- Holds the two levels of a small racing quadcopter apart and ties them together.
- Below it is a flat plate, above it a nylon deck. The faces are parallel and 15 mm apart.
- An M2 screw comes through each of them on the post's axis and reaches at most 4.4 mm into the post.
- The plate's edge is 2.4 mm from the axis of the nearest post, and the post should not overhang it.
- One post also has two thin antenna leads tied against its side.
- A crash can pull or push with up to 60 N.
- The craft weighs 98 g, so every gram counts.
- Three to a craft, 900 a year.

Two screws on one axis, 15 mm apart, call for a plain turned post. Aluminium 6061-T6 keeps it light and holds an M2 thread that is undone for repairs.

I make it 3.5 mm across. That stays inside the plate's edge, with 1.75 mm from axis to side against 2.4, and leaves 0.75 mm of wall outside the thread. The ring of metal there is 6.5 mm², so 60 N gives only 9 MPa.

The 1.6 mm core hole runs right through, and each end is threaded 5 mm deep. The longest screw reaches 4.4 mm, so it clamps before it runs out of thread. Both ends are alike, and the post can't be fitted upside down. A 0.15 mm chamfer takes the sharp edge off both rims.

The part in FreeCAD (millimetres):

```python
"""Post."""

import FreeCAD as App
import Part
from FreeCAD import Vector

POST_D, POST_H, POST_THREAD = 3.5, 15, 5
M2 = 2
M2_CORE = 1.6
CHAMFER = 0.15

post = Part.makeCylinder(POST_D / 2, POST_H)
post = post.makeChamfer(CHAMFER, [e for e in post.Edges if isinstance(e.Curve, Part.Circle)])
post = post.cut(Part.makeCylinder(M2_CORE / 2, POST_H))
for z in (0, POST_H - POST_THREAD):
    post = post.cut(Part.makeCylinder(M2 / 2, POST_THREAD, Vector(0, 0, z)))

result = post
Part.show(result)
```
